- Job: the fixed inner length of a spraying drone's arm, between the body's clamp and the fold hinge.
- Datum: the inner end, on the arm's axis; x runs outward.
- The end stands against a stop pin at x = 0. The body's clamp grips up to x = 46; its bore is eight-sided, 37.4 mm across flats, with a flat on top.
- An M4 screw enters from the top at x = 23.
- A rubber seal lies round the arm at x = 65.5 to 89. The arm is pushed in through it.
- The hinge socket, with the same eight-sided bore, covers x = 174 to 229 and ends there. M4 screws enter its top and both sides at x = 187 and 217.
- A 22 × 11 mm cable plug must pass through.
- Load: 216 N upward at x = 607.
- Outdoors, with pesticide and washing.
- 4,000 a year.

The arm has to carry bending, resist turning and let a plug through, so it is a hollow eight-sided 6061-T6 extrusion, sawn to 229 mm. It is 37 mm across flats, which leaves 0.4 mm of play in both bores.

At the clamp's edge the moment is 216 N × 0.561 m = 121 N m. That gives about 42 MPa, far below the alloy's yield of about 240, so the wall can be as thin as 2 mm at the diagonal flats.

Two millimetres is too little for an M4 thread. Four ribs inside, 9 mm wide, thicken the top, bottom and side flats to 4.5 mm; the screws enter three of these. They still leave 28 mm between opposite ribs for the plug. Extrusion gives these ribs along the whole length without extra work.

The inner end is turned to a cone from 36 mm, 4 mm long, so that it enters the seal and the clamp without catching. Anodising protects it from the spray.

The model, in OpenSCAD:

```openscad
// Inner arm.

$fn = 96;
eps = 0.01;

PIN_R = 335;
ARM_FLATS = 37;
ARM_CORNER = 6;
ARM_BORE = 33;
ARM_FROM = 93;
ARM_TO = 322;
ARM_RIB_W = 9;  // the ribs take the screws' threads
ARM_RIB_AT = 14;
ARM_NOSE_D = 36;  // lead-in for the seal and the clamp
ARM_NOSE = 4;
ROOT_SCREW_R = 116;
HINGE_SCREWS = [-55, -25];
HINGE_SCREW_WAYS = [-90, 90, 0];  // turns about x, from +z
RIB_FILLET = 0.6;
SCREW_D = 4;
SCREW_DEPTH = 6;

module octagon(flats, radius) {
    offset(r = radius)
        offset(delta = -radius)
            rotate(22.5)
                circle(r = flats / 2 / cos(22.5), $fn = 8);
}

module inner_arm_bore() {
    // inner corners, then outer corners
    offset(r = -RIB_FILLET) offset(delta = RIB_FILLET)
        offset(r = RIB_FILLET) offset(delta = -RIB_FILLET)
            difference() {
                circle(d = ARM_BORE);
                for (a = [0 : 90 : 270])
                    rotate(a)
                        translate([ARM_RIB_AT + 2, 0])
                            square([4, ARM_RIB_W], center = true);
            }
}

module inner_arm_section() {
    difference() {
        octagon(ARM_FLATS, ARM_CORNER);
        inner_arm_bore();
    }
}

// Everything outside the nose's cone.
module nose_cutter() {
    rotate([0, 90, 0])
        rotate_extrude()
            polygon([
                [(ARM_NOSE_D - eps) / 2, -eps],
                [(ARM_NOSE_D + ARM_NOSE) / 2, ARM_NOSE],
                [30, ARM_NOSE],
                [30, -eps]
            ]);
}

// A screw hole from the flat into the bore.
module screw_hole(x, way) {
    translate([x, 0, 0])
        rotate([way, 0, 0])
            translate([0, 0, ARM_FLATS / 2 - SCREW_DEPTH])
                cylinder(d = SCREW_D, h = SCREW_DEPTH + 0.3);
}

module inner_arm() {
    difference() {
        rotate([90, 0, 90])
            linear_extrude(ARM_TO - ARM_FROM)
                inner_arm_section();
        nose_cutter();
        for (x = HINGE_SCREWS, way = HINGE_SCREW_WAYS)
            screw_hole(PIN_R + x - ARM_FROM, way);
        screw_hole(ROOT_SCREW_R - ARM_FROM, 0);
    }
}

inner_arm();
```
